- Eight of these, 45° apart, form the dome of a wire plant cover under a skin of netting.
- Datum: the dome's axis and the mid-plane of its rim, z = 0.
- Rim: 3 mm wire, middle radius 81 mm. The rib is fixed to its inner side.
- An identical ring lies under the rim at z = −3.2 mm. It must stay free, as the dome lifts off it.
- Crown plate: a flat disc of 11 mm radius, upper face at z = 71.4 mm. The rib is fixed on top. A handle's foot takes the middle, out to 5 mm.
- The plant needs a free half-ball of 60 mm radius over the rim's centre.
- Load: a 100 N pull at the crown over all eight; up to 50 N may enter a single rib from a catch.
- Outdoors; 480,000 a year.

A straight rib from rim to crown would cut into the plant's half-ball, so this one is arched. It rises straight from the rim, leaning in 21°, then follows an arc of 72 mm radius. The straight also gives the wire former something to grip.

At the top a 4.5 mm bend turns it into a 6 mm flat head, which laps 5.5 mm onto the crown plate. It stops 5.5 mm from the axis: that clears the handle's foot, and leaves 1.4 mm between neighbouring heads.

At the bottom it passes the rim's weld by only 1.2 mm. That keeps its end 0.3 mm off the ring below before coating.

It is 3 mm S355 wire, bent in one plane so that a simple program makes it and all eight lie true in the jig. The uneven pull from the catch needs a test on the welded dome.

CAD program (CadQuery, mm):

```python
"""Dome rib."""

from math import asin, cos, radians, sin
import cadquery as cq

WIRE = 3
SET_DOWN = 0.05
JOINT_R = 81  # the body's top ring and the dome's rim
BEND_R = 4.5  # tightest bend in frame wire
DOME_R = 72
DOME_LEAN = 21  # of the dome's straight skirt
DOME_RIB_OVER = 1.2
HEAD_R = 5.5  # where the ribs end
HEAD_FLAT = 6
RIB_LIFT = SET_DOWN - WIRE  # the ribs lie inside the rings
SHELL_R = DOME_R - RIB_LIFT  # the dome through the middle of its rim
SHELL_ARC = SHELL_R * radians(90 - DOME_LEAN)
SKIRT = (JOINT_R - SHELL_R * cos(radians(DOME_LEAN))) / sin(radians(DOME_LEAN))
RIM_S = SHELL_ARC + SKIRT
DOME_Z = SKIRT * cos(radians(DOME_LEAN)) - SHELL_R * sin(radians(DOME_LEAN))  # its centre, over the rim
HEAD_ANGLE = asin((HEAD_R + HEAD_FLAT) / (DOME_R - BEND_R))


def on_dome(s, lift):
    """A point (x, z) s down the dome from its top, and lift outside it."""
    a, past = min(s, SHELL_ARC) / SHELL_R, max(s - SHELL_ARC, 0)
    return (SHELL_R + lift) * sin(a) + past * cos(a), DOME_Z + (SHELL_R + lift) * cos(a) - past * sin(a)


foot = on_dome(RIM_S + DOME_RIB_OVER, RIB_LIFT)
knee = on_dome(SHELL_ARC, RIB_LIFT)
neck = on_dome(HEAD_ANGLE * SHELL_R, RIB_LIFT)
head = (HEAD_R + HEAD_FLAT, neck[1] + BEND_R * (1 - cos(HEAD_ANGLE)))

# Straight up from inside the rim, then an arc, and a flat head that laps on the crown ring.
path = (
    cq.Workplane("XZ")
    .moveTo(*foot)
    .lineTo(*knee)
    .tangentArcPoint(neck, relative=False)
    .tangentArcPoint(head, relative=False)
    .lineTo(HEAD_R, head[1])
)
d = WIRE

foot_plane = cq.Plane(
    origin=(foot[0], 0, foot[1]),
    xDir=(0, 1, 0),
    normal=(knee[0] - foot[0], 0, knee[1] - foot[1]),
)

result = cq.Workplane(foot_plane).circle(d / 2).sweep(path)
```
